A ceiling hanger for a patient-lift track is a square steel tube, 40 mm across and 200 mm long, with one of these end plates at its top and one at its bottom. The lower plate sits on the top flange of an I-beam, 76.2 mm wide and 6 mm thick; the upper one meets the ceiling steel. Both take four M8 bolts on 90 by 44 mm, centred on the tube, with the long side along the beam. In the worst fall a single hanger may carry 6.1 kN straight down. It hangs indoors, and 360 plates are needed a year.

The same bolt pattern at both ends lets one plate serve top and bottom. It is laser cut from 6 mm S235, which welds readily to the tube.

It is 120 mm long and as wide as the beam, 76.2 mm, so nothing stands out beside the flange. The bolts lie 25 mm from the tube's face, which leaves room for a socket. That distance is also the bending lever: half the load, 3.05 kN, times 25 mm over a section of 76.2 × 6² / 6 = 457 mm³ gives 167 MPa, below the steel's 235 MPa yield.

The four bolt holes are 9 mm. A fifth in the middle vents the tube, which the welds would otherwise seal. The corners have a 6 mm radius.

CAD program (FreeCAD, mm):

```python
"""Hanger plate."""

import FreeCAD as App
import Part
from FreeCAD import Vector

BEAM_W = 76.2
BEAM_GAUGE = 22  # bolts in the top flange, each side of the web
FOOT_L, FOOT_T, FOOT_BOLT_X = 120, 6, 45
CLEAR = {3: 3.4, 4: 4.5, 5: 5.5, 6: 6.6, 8: 9, 10: 11, 12: 13.5}

FOOT_BOLTS = [(sx * FOOT_BOLT_X, sy * BEAM_GAUGE) for sx in (-1, 1) for sy in (-1, 1)]

plate = Part.makeBox(FOOT_L, BEAM_W, FOOT_T, Vector(-FOOT_L / 2, -BEAM_W / 2, 0))
corners = [e for e in plate.Edges if abs(e.BoundBox.ZLength - FOOT_T) < 0.01]
plate = plate.makeFillet(6, corners)

holes = [Part.makeCylinder(CLEAR[8] / 2, FOOT_T + 2, Vector(x, y, -1)) for x, y in FOOT_BOLTS + [(0, 0)]]
plate = plate.cut(holes)

result = plate
Part.show(result)
```
